This shell of a position switch slides into a 4.3 mm round slot with a 3.2 mm mouth, its lips rounded to 0.3 mm and the outer face 2.5 mm above the slot's centre, and is locked there by an M2.5 x 4 set screw. It holds a 12 x 2.4 x 0.4 mm board with parts 0.9 mm high on both faces over a 1.5 mm wide strip, the outer corners of their outline rounded to 0.3 mm, and a 2.6 mm cable that leaves at the end away from the screw; measured from the screw end, a lamp at 9.5 mm must show outwards, solder joints lie near 15 mm, and a welded cable clamp comes in from below at 19.2 mm. Resin fills it with no trapped air, length may reach 25 mm, and 40,000 are needed yearly for indoor machines at up to 45 °C.

Small openings on three sides and 40,000 pieces make this an injection moulding. PA6 is tough enough for the screw to form its own thread in a 2.1 mm pilot hole, and it welds to a clamp of the same plastic.

A 4 mm round belly cannot leave the 3.2 mm mouth, while a 2.9 mm ridge passes through it. The screw pushes on the slot floor and lifts the belly against the lips, which locks the 22 mm long case.

The pocket widens from 2.55 to 2.85 mm towards the cable end, so a slide can leave it. The walls beside the mouth are then 0.58 mm, thin but backed by resin.

Besides the screw hole, three openings pierce the belly. Resin enters over the solder joints, air leaves by a vent at the blind end, and the third, 3.2 x 1.8 mm, takes the clamp. A tapered opening through the ridge takes the lamp's window.

The part in build123d (millimetres):

```python
"""Switch case."""

from build123d import *

SWITCH_L, SWITCH_D, RIDGE_W, RIDGE_TOP, RIDGE_R = 22, 4, 2.9, 2.3, 0.15
SCREW_D = 2.5
SCREW_PITCH = 0.45
SCREW_X = 2
SCREW_PILOT = 2.1
WINDOW_X, WINDOW_L, WINDOW_W, WINDOW_R = 9.5, 3.1, 2.1, 0.6
WINDOW_T, WINDOW_DRAFT = 1, 3
PANELS, PANEL_W, PANEL_DEPTH, MARK_X, MARK_D = [(3.7, 7.3), (11.5, 18), (18.3, 19.6)], 1.7, 0.1, 21, 0.8
POCKET_X, POCKET_D, POCKET_MOUTH = 4.2, 2.55, 2.85
FILL_HOLE, VENT_HOLE, CLAMP_HOLE = (14.8, 3, 1.6), (POCKET_X + 0.7, 1.1, 1.1), (19.2, 3.2, 1.8)
BELLY_Z, BELLY_HOLE_R = -1.8, 0.4  # the clamp's back and the resin's level
UP = (Align.CENTER, Align.CENTER, Align.MIN)


def switch_pocket():
    """The tapered room for board and lead."""
    with BuildPart() as pocket:
        with Locations(Plane.YZ.offset(POCKET_X)):
            Cone(POCKET_D / 2, POCKET_MOUTH / 2, SWITCH_L - POCKET_X, align=UP)
    return pocket.part


def make_lamp_window(depth=WINDOW_T):
    with BuildPart() as window:
        with BuildSketch(Plane((WINDOW_X, 0, RIDGE_TOP))):
            RectangleRounded(WINDOW_L, WINDOW_W, WINDOW_R)
        extrude(amount=-depth, taper=WINDOW_DRAFT)
    return window.part


def belly_plug(x, length, width, height=-BELLY_Z, below=0):
    """What fills an opening in the belly; it narrows toward the pocket."""
    with BuildPart() as plug:
        with BuildSketch(Plane((x, 0, BELLY_Z))) as outline:
            RectangleRounded(length, width, BELLY_HOLE_R)
        extrude(amount=height, taper=WINDOW_DRAFT)
        if below:
            extrude(outline.sketch, -below)
    return plug.part


with BuildPart() as case:
    with BuildSketch(Plane.YZ):
        Circle(SWITCH_D / 2)
        Rectangle(RIDGE_W, RIDGE_TOP, align=(Align.CENTER, Align.MIN))
    extrude(amount=SWITCH_L)
    fillet(case.edges().group_by(Axis.Z)[-1], RIDGE_R)
    with BuildSketch(Plane.XY.offset(RIDGE_TOP)):
        for start, end in PANELS:
            with Locations(((start + end) / 2, 0)):
                Rectangle(end - start, PANEL_W)
        with Locations((MARK_X, 0)):
            Circle(MARK_D / 2)
    extrude(amount=-PANEL_DEPTH, mode=Mode.SUBTRACT)
    add(switch_pocket(), mode=Mode.SUBTRACT)
    add(make_lamp_window(RIDGE_TOP), mode=Mode.SUBTRACT)
    for hole in (FILL_HOLE, VENT_HOLE, CLAMP_HOLE):
        add(belly_plug(*hole, below=SWITCH_D), mode=Mode.SUBTRACT)
    with Locations((SCREW_X, 0, RIDGE_TOP)):
        CounterBoreHole(SCREW_PILOT / 2, SCREW_D / 2, 2 * SCREW_PITCH)

result = case.part
```
